Each focus knob of our microscope has an open well in its end, with the shaft's end and a lock nut inside. We want a cover that hides them, stays on in daily use and comes off with a small blade when the nut needs service.

Depths are from the knob's outer end face, on its axis. The knob is moulded ABS:
- a recess 30.2 mm across and 1.5 mm deep
- below it the well, 26 mm across and straight down to 4.5 mm, then narrowing
- a notch 3 mm wide at the recess's edge, 0.5 mm deeper than the recess, for the blade
- the shaft's end at 6.5 mm

The cover carries no load beyond a thumb's push. Hands damp with 70% ethanol touch it. With two knobs on each microscope, we need 6,000 a year.

A push fit does the job without screws or glue, so the cover can come off again. A ring under the disc is 26.2 mm across and goes into the 26 mm well, 0.1 mm tight on each side. Sixty small grooves divide its outside into ridges. These are 0.9 mm wide and only 0.25 mm high, so they hardly give, and the ring itself must shrink. With ABS at 2300 MPa that takes about 2300 × 1.4 × 0.1 / 13² = 1.9 MPa. Over π × 26 × 2.4 = 196 mm² this makes some 370 N, and at a friction of 0.3 a push of about 110 N. That is more than a thumb can be counted on to give, so the cover is pressed home with the palm on a flat block.

The ring is 3 mm deep and so uses just the straight part of the well. Its end is tapered to find the way in, and it is open in the middle, clear of the shaft.

The disc is 30 mm across and 1.5 mm thick. It lies flush in its recess with 0.1 mm all round, and its edge passes over the notch, where a blade gets under it.

I mould it in ABS. The ring's wall is 1.4 mm against the disc's 1.5 mm, so sink marks on the disc where they meet are to be tested. The push fit also keeps ring and well strained, by 0.2 / 26 = 0.8% between them, and ethanol can craze strained ABS. Covers pressed into their knobs are therefore to be wetted with 70% ethanol again and again and watched for cracks.

The part in CadQuery (millimetres):

```python
"""Knob cap. z = 0 is the floor of the knob's recess, 1.5 mm below its end face; z points out of the knob."""

import math

import cadquery as cq

KNOB_WELL = 26
DISC_D = 30
DISC_T = 1.5


def spin(*points):
    """Revolves a half section of (diameter, z) points about z."""
    return (
        cq.Workplane("XZ")
        .polyline([(d / 2, z) for d, z in points])
        .close()
        .revolve(360, (0, 0, 0), (0, 1, 0))
    )


def knurl(d, start, end, count):
    return (
        cq.Workplane("XY")
        .workplane(offset=start)
        .polarArray(d / 2, 0, 360, count)
        .polygon(4, 0.35 * math.sqrt(2))
        .extrude(end - start)
    )


d = KNOB_WELL + 0.2
cap = spin((0, DISC_T), (DISC_D, DISC_T), (DISC_D, 0), (d, 0), (d, -2.4), (d - 0.8, -3), (d - 2.6, -3), (d - 2.8, 0), (0, 0))
cap = cap.cut(knurl(d, -3, 0, 60))

result = cap
```
